This is the chassis of a light six-legged walking robot for a dry laboratory; five are needed a year. At six stations 60° apart, the first at -90°, a sprung clip 20 mm wide grips the edge as a leg's hinge. Its lip's axis lies 90 mm from the centre and the inside of its back 99 mm; it opens to 4 mm, over 0.3 mm of tape on each face, and is pushed inward and upward with at most about 6 N each. Each station also has two M3 screws that alone locate a servo's brackets, 42 and 84 mm out and 17 mm to the anticlockwise side. In a frame turned -30° about the centre, four M3 spacers stand at 61.0 × 35.6 mm, four M3 studs at 46 × 29 mm, and six wires of up to 1.8 mm pass through at (-6, 45).

Six equal stations make a hexagon. I cut it from 2 mm clear acrylic on the laser, so outline, notches and all 21 holes come from one set-up. With tape on both faces it is 2.6 mm thick, well inside the clip's 4 mm opening, and it weighs 80 g.

An edge length of 115 mm puts each flat 99.6 mm from the centre. A notch 0.6 mm deep then stops the clip's back at 99 mm, so the inward 6 N bears on acrylic and does not rely on grip. The notch is 20.6 mm wide, which leaves the clip 0.3 mm a side, and its corners are rounded to 0.3 mm.

The twelve bracket holes are 3.2 mm, close on M3, because they alone place the servos. Spacers and studs get 3.4 mm. The wires share one 10 mm hole.

The part in build123d (millimetres):

```python
"""Plate."""

import math
from build123d import *

PLATE_EDGE, PLATE_T = 115, 2
APOTHEM = PLATE_EDGE * math.cos(math.radians(30))
LEGS = range(1, 7)
FIRST_LEG, LEG_STEP = -90, 60
M3_CLOSE = 3.2
M3_CLEAR = 3.4
SEAT_W, SEAT_DEPTH, SEAT_R = 20.6, 0.6, 0.3  # the clip's back stops in this notch of the plate's edge
SERVO_L = 30
SHAFT_X = 55
SHAFT_INSET = 7
SERVO_Y = 5
CASE_MID = SERVO_L / 2 - SHAFT_INSET
LUG_Z = -5
BRACKET_T = 1
BRACKET_W = 10
BRACKET_BEND = 1
FOOT_HOLE = 6
EAR_Y = -BRACKET_W / 2 - BRACKET_BEND - BRACKET_T
BRACKET_AT = {side: Pos(SHAFT_X + CASE_MID + side * SERVO_L / 2, SERVO_Y - LUG_Z - EAR_Y, -PLATE_T) for side in (1, -1)}
BOARD_TURN = -30
PITCH = 2.54
BOARD_SCREWS = (24 * PITCH, 14 * PITCH)
CONTROLLER_SCREWS = (46, 29)
WIRE_HOLE, WIRE_HOLE_D = (-6, 45), 10


def corners(size):
    return [(sx * size[0] / 2, sy * size[1] / 2) for sx, sy in ((1, 1), (-1, 1), (-1, -1), (1, -1))]


def edge_turn(n):
    return Rot(0, 0, FIRST_LEG + LEG_STEP * (n - 1))


BRACKET_SCREWS = [edge_turn(n) * place * Pos(side * FOOT_HOLE, 0) for n in LEGS for side, place in BRACKET_AT.items()]
STANDOFFS = [Rot(0, 0, BOARD_TURN) * Pos(*p) for p in corners(BOARD_SCREWS)]
STUDS = [Rot(0, 0, BOARD_TURN) * Pos(*p) for p in corners(CONTROLLER_SCREWS)]


def plate_holes():
    """(x, y, diameter) of every hole in the plate."""
    holes = [(p, M3_CLOSE) for p in BRACKET_SCREWS] + [(p, M3_CLEAR) for p in STANDOFFS + STUDS]
    holes.append((Rot(0, 0, BOARD_TURN) * Pos(*WIRE_HOLE), WIRE_HOLE_D))
    return [(p.position.X, p.position.Y, d) for p, d in holes]


with BuildPart() as plate:
    with BuildSketch():
        RegularPolygon(PLATE_EDGE, 6)
        with PolarLocations(APOTHEM, len(LEGS), FIRST_LEG):
            RectangleRounded(2 * SEAT_DEPTH, SEAT_W, SEAT_R, mode=Mode.SUBTRACT)
        for x, y, d in plate_holes():
            with Locations((x, y)):
                Circle(d / 2, mode=Mode.SUBTRACT)
    extrude(amount=-PLATE_T)

result = plate.part
```
